Inside each foam wing panel of a 2 m aircraft, an 8 mm carbon spar has to hand its load to two carbon sockets, 14 mm and 10 mm outside, that lie parallel with axes 70 mm apart at the same height. Two ribs per panel do this, 95 mm apart and square to the sockets; the spar crosses at 20.5 degrees to the sockets, at the same height, 20.6 mm behind the front socket's axis at the inner rib and 56.2 mm behind it at the outer. In a 4 g turn the outer rib takes up to 59 N up or down. The wing leaves 12 mm below the socket axes and more above. Everything is glued, and 12,000 ribs are needed a year.

The load is small, but it must pass from one round tube to two others inside a thin wing. Birch plywood 3 mm thick, cut by laser, needs no tooling and takes glue well.

The outline runs round both sockets and leaves about 3 mm of wood outside each hole. It is 88 mm long and 20 mm high, so it stays inside the foam. Socket holes are 0.2 mm oversize, for glue.

The spar crosses aslant, so its hole is an oblong of 9.9 by 8.2 mm. Each rib has two such holes, one for the inner station and one for the outer. One is always empty, but all four ribs are then the same piece and cannot be mixed up.

At the outer hole, 59 N gives 59 × 13.8 × 56.2 / 70 = 654 N mm. The wood left above and below has a modulus of 132 mm³, so the stress is 5 MPa, which is low for birch plywood.

The part in CadQuery (millimetres):

```python
"""Panel rib. Drawn in the aircraft's y (forward) and z (up), which are x and y here; the front socket's axis is at (-430, 2). The spar passes aslant through one of its two oblong holes, so that all four ribs are alike."""

import math
import cadquery as cq

PLY = 3
TUBE_Z = 2
TUBE_WALL = 1
MAIN, REAR = (-430, 12, 555), (-500, 8, 520)
SPAR_D, SPAR_FROM, SPAR_TO = 8, (408, -448), (870, -621)
RIB_X, RIB_RIM, RIB_PLAY = (415, 510), 3.2, 0.2  # two ribs hand the spar's load to the sockets


def spar_y(x):
    (x0, y0), (x1, y1) = SPAR_FROM, SPAR_TO
    return y0 + (y1 - y0) * (x - x0) / (x1 - x0)


def rib_outline():
    """In y and z: it runs round both sockets."""
    front, rear = [(y, d / 2 + TUBE_WALL + RIB_RIM) for y, d, _ in (MAIN, REAR)]
    lean = math.asin((front[1] - rear[1]) / (MAIN[0] - REAR[0]))

    def tangent_point(end, side):
        y, r = end
        return y - r * math.sin(lean), TUBE_Z + side * r * math.cos(lean)

    return (
        cq.Workplane("XY")
        .moveTo(*tangent_point(front, -1))
        .threePointArc((front[0] + front[1], TUBE_Z), tangent_point(front, 1))
        .lineTo(*tangent_point(rear, 1))
        .threePointArc((rear[0] - rear[1], TUBE_Z), tangent_point(rear, -1))
        .close()
    )


slope = abs(spar_y(1) - spar_y(0))
rib = rib_outline()
for y, d, _ in (MAIN, REAR):
    rib = rib.moveTo(y, TUBE_Z).circle((d + 2 * TUBE_WALL + RIB_PLAY) / 2)
rib = (
    rib.pushPoints([(spar_y(x), TUBE_Z) for x in RIB_X])
    .slot2D(SPAR_D * math.hypot(1, slope) + PLY * slope + RIB_PLAY, SPAR_D + RIB_PLAY)
    .extrude(PLY)
)

result = rib
```
